- Job: the upright at the right rear corner of a small combat robot's welded frame. It also carries the radio aerial.
- Datum: the post's middle height.
- Two horizontal rear members, 25.4 mm square, butt on its inner side, centred 25.4 mm above and below the datum. Two side rails of the same section butt on its front at the same heights.
- The covers lie flat on the frame 38.1 mm above and below the datum.
- The aerial screws in from the inner side with an M5 stud 9 mm long. It lies level in the slot between the rear members. Its base is 10 mm across and its whip 6.4 mm.
- A switch lever crosses the slot and reaches down to 1.8 mm below the datum. The whip must pass under it, and the base must clear the corner weld.
- Load: in a side ram each rail's end pushes inward with up to 940 N.
- One a year.

The post has to match four square tube ends and give an M5 thread in a thin wall.

It is a 76.2 mm length of S355 square tube, 25.4 mm with a 0.9 mm wall, sawn square. That height reaches both covers, and the equal section gives every neighbour a face of its own width. The middle 22.4 mm of that face is flat. Beyond it the post's corners round away from the neighbours' upright walls by up to 1.5 mm, and the weld must fill that gap. Each rail's end is then joined to it by 87 mm² of steel, so 940 N means a mean shear of about 11 MPa in the joint.

A wall of 0.9 mm is too thin to tap, so the aerial's thread is a blind rivet nut. Its hole is 7 mm, countersunk to 8 mm so that the head sits flush under the aerial's base. Only the inner wall is drilled.

The hole is 5.5 mm below the middle. The whip's top is then at 2.3 mm below, which leaves 0.5 mm under the lever. That holds only if the post stands true: the lever is about 127 mm from it, where a lean of a quarter of a degree lifts the whip by 0.55 mm. Try the aerial in the welded frame, and bend the whip down a little if it touches; it has 4 mm below it. The base's lower edge stays 2.2 mm above the lower member, clear of the weld.

The part in CadQuery (millimetres):

```python
"""Right post."""

import cadquery as cq

HEIGHT = 76.2  # over the tubes
TUBE = 25.4
WALL = 0.9
TUBE_CORNER = 1.5
RIVET_HOLE = 7
RIVET_HEAD = 8
ANTENNA_Z = -5.5  # its base stands clear of the weld in the corner


def make_left_post():
    bore = (
        cq.Workplane("XY")
        .box(TUBE - 2 * WALL, TUBE - 2 * WALL, HEIGHT)
        .edges("|Z")
        .fillet(TUBE_CORNER - WALL)
    )
    return cq.Workplane("XY").box(TUBE, TUBE, HEIGHT).edges("|Z").fillet(TUBE_CORNER).cut(bore)


post = (
    make_left_post()
    .faces("<X")
    .workplane(origin=(-TUBE / 2, 0, ANTENNA_Z))
    .cskHole(RIVET_HOLE, RIVET_HEAD, 90, depth=2 * WALL)  # for the antenna's stud
)

result = post
```
